A 27 kg blower stands indoors in the side case of an air shower, on the case's bottom, which is this part. From the cabin face, mid-length and the base's top, the walls' inner faces are 224 mm back and 749 to each side, with a double flange 2 thick and 19 deep at the middle of the back; M6 bolts enter the base 42 and 203 back at ±360 and ±630, M10 anchors rise 42 back at ±550, and the case must slide 3 mm toward or from the cabin. Rubber mounts with M6 studs stand 100 and 180 back at +322 and −266, where the base is open from 65 to 187 and two skids bridge the gap beside them, and in front, between uprights 651 to each side, a panel's gasket seats 12 back, 20 to 29 up, with hooks over the edge 30 up; 250 a year.

The base carries this pan along its edges, so 1 mm DC01 will do. The mounts stand over the opening, with 27 × 9.81 / 4 = 66 N each, and the skids bridge it close beside them.

Flanges 20 mm high along the back and ends give the weld to the walls, and a slot 2.4 mm wide lets the double flange through. The front is folded up 30 mm, 12 mm behind the cabin face. That covers the gasket with 1 mm to spare, and its top edge carries the hooks. Beyond the uprights, tongues run forward to close the corners.

The case has to slide before it is tightened, so the bolt holes are slots across the case: 7.6 × 13.6 mm for M6, and 12 × 18 for the anchors. Either gives more than 3 mm each way. The mounts get 8.7 mm holes for clinch nuts, which hang in the base's opening. The nuts are 11 mm across, so the back pair ends 185.5 back, and meets the base's edge at 187 after 1.5 mm of the 3 mm that the case must slide from the cabin. The pan alone can't cure that: the holes must stay in line with the mounts, and a nut would have to end within 187 − 3 − 180 = 4 mm of its axis, where its hole alone takes 4.35. The base's designer is therefore asked for two notches in that edge, 3 mm deep and 20 mm wide, at +322 and −266; the full slide then leaves 1.5 mm. Until the base has them, the case slides only 1.5 mm from the cabin, and that need is missed.

It is laser cut, folded, and powder coated once welded into the case.

CAD program (build123d, mm):

```python
"""Blower pan."""

from build123d import *

WIDTH = 1240
DEPTH = 1500
AISLE = 790
CASE, HALF = (WIDTH - AISLE) / 2, DEPTH / 2
SKIN_R = 2.5  # inside the upright folds of the cases
T, TAB = 1.0, 20  # sheet of the cases and the lining, and its welding flanges
PLAY = 0.2  # between sheet edges that meet; sealed with silicone
FRAME_D = 70
REBATE = 12
POST = 30
SILL = 30
WALL_V = HALF - FRAME_D
POST_V = WALL_V + T
OPEN_V = POST_V - POST
BASE_BOLTS = [(u, v) for u in (42, 203) for v in (-630, -360, 360, 630)]
ANCHORS = [(42, -550), (42, 550)]
CASE_SLIP = 3
SCROLL_RIM = 10
SCROLL_TOP, SCROLL_STEP = 200, 28  # the involute grows by one step each quarter turn
SCROLL_RIGHT, SCROLL_BOTTOM, SCROLL_LEFT = (SCROLL_TOP + k * SCROLL_STEP for k in (1, 2, 3))
MOUNT_U = (100, 180)
FOOT_X = (-SCROLL_LEFT - SCROLL_RIM, SCROLL_RIGHT + SCROLL_RIM)
FOOT_HOLE = 28
MOUNTS = [(u, v) for v in (FOOT_HOLE - FOOT_X[0], -FOOT_HOLE - FOOT_X[1]) for u in MOUNT_U]
CLEAR = {3: 3.4, 4: 4.5, 5: 5.5, 6: 6.6, 8: 9, 10: 12}
CLINCH_HOLE = {4: 5.4, 5: 6.4, 6: 8.7}
Z = Vector(0, 0, 1)


def aim(point, way):
    """A place at the point, with its z along the way."""
    return Plane(origin=point, z_dir=way).location


def outline(points, corners=()):
    """A closed sketch through the points; corners are (point, radius)."""
    with BuildSketch() as sketch:
        with BuildLine():
            Polyline(*points, close=True)
        make_face()
        for corner, radius in corners:
            fillet(sketch.vertices().sort_by_distance(Vector(corner))[0], radius)
    return sketch.sketch


def folded(points, t, radii=None):
    """Section of a folded sheet: one face runs through the points, the metal lies to its left. Inside radii are t unless given."""
    near = [Vector(p) for p in points]
    sides = [Z.cross(b - a).normalized() for a, b in zip(near, near[1:])]
    pairs = list(zip([sides[0], *sides], [*sides, sides[-1]]))
    far = [p + (a + b) * (t / (1 + a.dot(b))) for p, (a, b) in zip(near, pairs)]
    corners = []
    for k, r in enumerate(radii or [t] * (len(near) - 2), 1):
        outer, inner = (near[k], far[k]) if pairs[k][0].cross(pairs[k][1]).Z > 0 else (far[k], near[k])
        corners += [(outer, r + t), (inner, r)]
    return outline(near + far[::-1], corners)


def block(xs, ys, zs, mode=Mode.ADD):
    """A box between the limits."""
    with Locations((sum(xs) / 2, sum(ys) / 2, sum(zs) / 2)):
        Box(*(abs(b - a) for a, b in (xs, ys, zs)), mode=mode)


def holes(d, points, way=Z, reach=5):
    """Holes along the way, reaching so far to each side of their points."""
    with Locations(*[aim(p, way) for p in points]):
        Cylinder(d / 2, 2 * reach, mode=Mode.SUBTRACT)


def flange(a, b, height, t=T, ears=0):
    """A flange folded up from a plate on z = 0. Its outer face runs from a to b, with the plate on the left; ears close the corners."""
    a, b = Vector(a), Vector(b)
    along = (b - a).normalized()
    side = Plane(b, x_dir=along.cross(Z), z_dir=-along)
    extrude(side * folded([(-3 * t, 0), (0, 0), (0, height)], t), (b - a).length, dir=-along)
    if ears:
        extrude(side.offset(-ears) * outline([(-t, 2 * t), (0, 2 * t), (0, height), (-t, height)]), (b - a).length + 2 * ears, dir=-along)


def shelf(front, ears):
    """A plate across a side case from u = front, with flanges to the skins, a slot for their seam, and from v = ears a tongue to each return.
    The reliefs in its corners are welded shut."""
    back, end, bend, seam = CASE - T, HALF - T, SKIN_R, T + SKIN_R
    block((front, back - bend), (bend - end, end - bend), (0, T))
    block((CASE - TAB - PLAY, CASE), (-T - PLAY, T + PLAY), (0, T), Mode.SUBTRACT)
    for s in (1, -1):
        block((T + PLAY, front), (s * ears, s * (end - bend)), (0, T))
    flange((back, bend - end), (back, -seam), TAB)
    flange((back, seam), (back, end - bend), TAB)
    flange((back - bend, end), (T + bend, end), TAB)
    flange((T + bend, -end), (back - bend, -end), TAB)


def deck(rail):
    """A shelf whose front flange is the rail that seats the wall panels."""
    shelf(REBATE + 2 * T, POST_V + 2 * PLAY)
    flange((REBATE, OPEN_V - PLAY), (REBATE, PLAY - OPEN_V), rail)


def make_case_pan():
    with BuildPart() as p:
        deck(SILL)
        with BuildSketch():
            for d, spots in ((CLEAR[6] + 1, BASE_BOLTS), (CLEAR[10], ANCHORS)):
                with Locations(*spots):
                    SlotCenterToCenter(2 * CASE_SLIP, d)
        extrude(amount=T, mode=Mode.SUBTRACT)
    return p.part


with BuildPart() as p:
    add(make_case_pan())
    holes(CLINCH_HOLE[6], MOUNTS)

result = p.part
```
